An IP44 wall box for a 32 A socket outlet has two cable entries, and each one that the fitter leaves unused must stay shut, while a screwdriver from outside must be enough to open it for a gland. The entry is a plain 32.3 mm hole in a 2.5 mm plastic wall; measured from the wall's outer face, an M32 × 1.5 locknut lies behind it from 2.5 to 9.5 mm deep, and an O-ring of 32 mm bore and 2 mm cord seals against that face and should be squeezed by about 20%. The locknut is a loose hexagon, 41 mm across flats, and the inside of the box's back wall runs 23.5 mm from the hole's axis. Outside, there is room up to 22 mm from the hole's axis and 10 mm out from the wall; live parts lie inside the box, and 60,000 pieces are needed a year.

The cap has to seal without relying on how hard the fitter turns it. Its 40 mm head therefore has a rim that lands on the wall and leaves a channel 1.6 mm deep, which squeezes the 2 mm cord by 0.4 mm, or 20%.

The threaded neck is 10.5 mm long. Its end chamfer starts 9.6 mm from the wall, so the full thread passes right through the locknut, whose back lies at 9.5 mm. The neck is hollow with a wall of about 2.7 mm, because a solid 32 mm plug would sink and cool slowly.

The screwdriver slot is 13 × 2 mm and 3 mm deep, more than the 2 mm head can hold. A boss behind it keeps 2 mm of plastic under the slot, so the box stays closed there.

A screwdriver alone opens the entry only if the locknut stands still, and a plain back wall does not hold it: once the O-ring is slack, the nut would turn with the cap. Its corners reach 23.7 mm from the axis and overlap the back wall by only 0.2 mm, which the neck's play and the nut's rounded corners take up. The box's designer is therefore asked for two ribs on the back wall beside one flat of each locknut, 2.5 mm high and 1.5 mm thick, which run inward from the entry wall to 14 mm from its outer face, with their middles 10 mm to either side of the hole's axis. They leave the flat 0.5 mm of room and overlap the corners by 2.7 mm, so the nut stops within a few degrees either way. They run deeper than the nut lies because the screwdriver presses the cap to the wall: the nut then walks inward as it unscrews, and must be held until it leaves the neck's end at 10.5 mm. The cap relies on these ribs and needs no change of its own for them; until the box has them, a screwdriver alone does not open the entry.

It is injection moulded in PP V0: the load is small, the plastic needs no earthing, and a cover over live parts should not carry a flame.

CAD program (build123d, mm):

```python
"""Entry cap."""

from build123d import *

DRAFT = 1
CUT = Mode.SUBTRACT
CORD = 2
SQUEEZE = 0.2
CAP_NECK = 32
CAP_L = 10.5


def level(z):
    return Plane.XY.offset(z)


def drafted(amount, draft=DRAFT, mode=Mode.ADD):
    """Extrudes the last sketch along z and drafts its sides."""
    pull = Axis((0, 0, 0), (0, 0, amount))
    solids = []
    for prism in extrude(amount=abs(amount), dir=pull.direction, mode=Mode.PRIVATE).solids():
        root, *sides, _ = prism.faces().sort_by(pull)
        solids.append(prism.draft(sides, Plane(root.center(), z_dir=pull.direction), draft))
    add(solids, mode=mode)


r, under = CAP_NECK / 2, CORD * (1 - SQUEEZE)
with BuildPart() as cap:
    with BuildSketch(Plane.XZ):
        Polygon((0, under), (r - 2.8, under), (r - 2.6, -CAP_L), (r - 0.9, -CAP_L), (r, 0.9 - CAP_L), (r, under), (r + 2.5, under),
                (r + 2.6, 0), (r + 4, 0), (r + 3.9, under + 1.2), (r + 3, under + 2), (0, under + 2), align=None)
    revolve()
    with BuildSketch(level(under)):  # slot for a screwdriver, and the boss behind it
        SlotOverall(18, 5.6)
    drafted(-3)
    with BuildSketch(level(under + 2)):
        Rectangle(13, 2)
    drafted(-3, mode=CUT)

result = cap.part
```
